A small worm turns each digit of a powered hand and must hold the digit still when the motor is off. Positions run along its axis from the mesh centre, motor at the negative end, mm.

- Wheels: bronze, module 0.8, 25° pressure angle, 19 teeth at 12.1 centres or 30 teeth at 16.5. Teeth 0.17 thicker than standard; backlash 0.1.
- Nose bush: 3 bore, flange face at 2.9, end at 6.4.
- Thrust bearing: 6 bore, from −12.2 to −7.7, takes load toward the motor.
- Foot bush: 6 bore, −16.4 to −12.4.
- End play 0.1.
- Motor shaft: 3 across with two flats 2 apart, ending at −12; it may carry torque only, 0.21 N m.
- Housing bore: 11 at the mesh.
- Thrust: 2 kN at worst. About 240 rpm, greased, friction 0.1.
- 750 a year.

Both centre distances leave 9 mm for the worm's pitch diameter. With one start, the lead is 2.51 mm and the lead angle 5.1°. Its tangent, 0.089, lies under the 0.110 that friction gives on 25° flanks, so the wheel can't drive the worm. Two starts would double the angle and lose that.

The thread's gaps are widened for the thicker bronze teeth, and its tip of 10.6 mm clears the 11 mm bore. It runs only from −3.2 to 2.6, where the wheel reaches.

A 6.9 mm core ends in a shoulder on the thrust bearing. The ring of contact is π/4 × (6.9² − 6²) = 9 mm², so 2 kN presses with about 220 MPa. That suits 42CrMo4 hardened to 52 HRC.

The foot has a broached bore with two flats and 0.01 mm of play a side, in which the motor's shaft slides. It is turned from bar, and both journals are ground after hardening.

The model, in CadQuery:

```python
"""Worm."""

import math
import cadquery as cq

MODULE, BACKLASH, PRESSURE_ANGLE = 0.8, 0.1, 25
TOOTH_GAIN = 0.17  # the bronze teeth are so much thicker than standard, and the steel thread thinner
WORM_PITCH_D, WORM_CORE_D, WORM_THREAD = 9, 6.9, (-3.2, 2.6)
WORM_LEAD = math.pi * MODULE
WORM_GAP = WORM_LEAD / 2 + TOOTH_GAIN + BACKLASH
WORM_TIP_R, WORM_ROOT_R = WORM_PITCH_D / 2 + MODULE, WORM_PITCH_D / 2 - 1.25 * MODULE
NOSE_BUSH = (3, 5, 3.5)
NOSE_BUSH_Z = 2.9
THRUST_BEARING = (6, 12, 4.5)
THRUST_Z = -12.2
FOOT_BUSH = (6, 8, 4)
WORM_TOP, WORM_FOOT, WORM_SHOULDER = 6.3, -16.2, THRUST_Z + THRUST_BEARING[2]
END_PLAY = 0.1
SHAFT_D = 3
SHAFT_FLATS = 2
SHAFT_SEAT = 4.5
SHAFT_PLAY, SHAFT_LEAD_IN = 0.01, 3.4  # it slides in the worm, so that no thrust reaches the gearhead
PIN_PLAY = 0.03


def turned(profile, z=0):
    """The solid of a profile (radius, depth) about an axis."""
    return cq.Workplane("XZ", origin=(0, 0, z)).polyline(profile).close().revolve(360, (0, 0), (0, 1))


def bore(body, z, diameter, depth, sink, point):
    """Cuts a hole from its mouth, with a 90 degree countersink and the angle of the drill's point."""
    r = diameter / 2
    tip = depth + r * math.tan(math.radians(90 - point / 2))
    return body.cut(turned([(0, 0), (sink / 2, 0), (r, sink / 2 - r), (r, depth), (0, tip)], z))


def shaft_outline(play):
    """The gearhead's shaft with its two flats."""
    return cq.Sketch().circle(SHAFT_D / 2 + play).rect(SHAFT_FLATS + 2 * play, 2 * SHAFT_D, mode="i")


flank = math.tan(math.radians(PRESSURE_ANGLE))
gap = [(r, WORM_GAP / 2 + (r - WORM_PITCH_D / 2) * flank) for r in (WORM_ROOT_R, WORM_TIP_R + 0.2)]
helix = cq.Wire.makeHelix(WORM_LEAD, WORM_LEAD, WORM_PITCH_D / 2)
groove = (
    cq.Workplane("XZ")
    .polyline(gap + [(r, -z) for r, z in gap[::-1]])
    .close()
    .sweep(cq.Workplane(obj=helix), isFrenet=True)
)
nose, foot, core = (NOSE_BUSH[0] - PIN_PLAY) / 2, (FOOT_BUSH[0] - PIN_PLAY) / 2, WORM_CORE_D / 2
upper, lower, (start, end) = NOSE_BUSH_Z - END_PLAY, WORM_SHOULDER, WORM_THREAD

worm = turned([
    (0, WORM_FOOT), (foot - 0.3, WORM_FOOT), (foot, WORM_FOOT + 0.3), (foot, lower), (core, lower), (core, start),
    (WORM_TIP_R, start), (WORM_TIP_R, end), (core, end), (core, upper), (nose, upper),
    (nose, WORM_TOP - 0.3), (nose - 0.3, WORM_TOP), (0, WORM_TOP),
])
for turn in range(-3, 3):  # the flanks are lapped after hardening
    worm = worm.cut(groove.translate((0, 0, turn * WORM_LEAD)))
worm = bore(worm, WORM_FOOT, SHAFT_FLATS, SHAFT_SEAT + 2, sink=SHAFT_LEAD_IN, point=140)
seat = cq.Workplane("XY", origin=(0, 0, WORM_FOOT)).placeSketch(shaft_outline(SHAFT_PLAY)).extrude(SHAFT_SEAT)

result = worm.cut(seat)
```
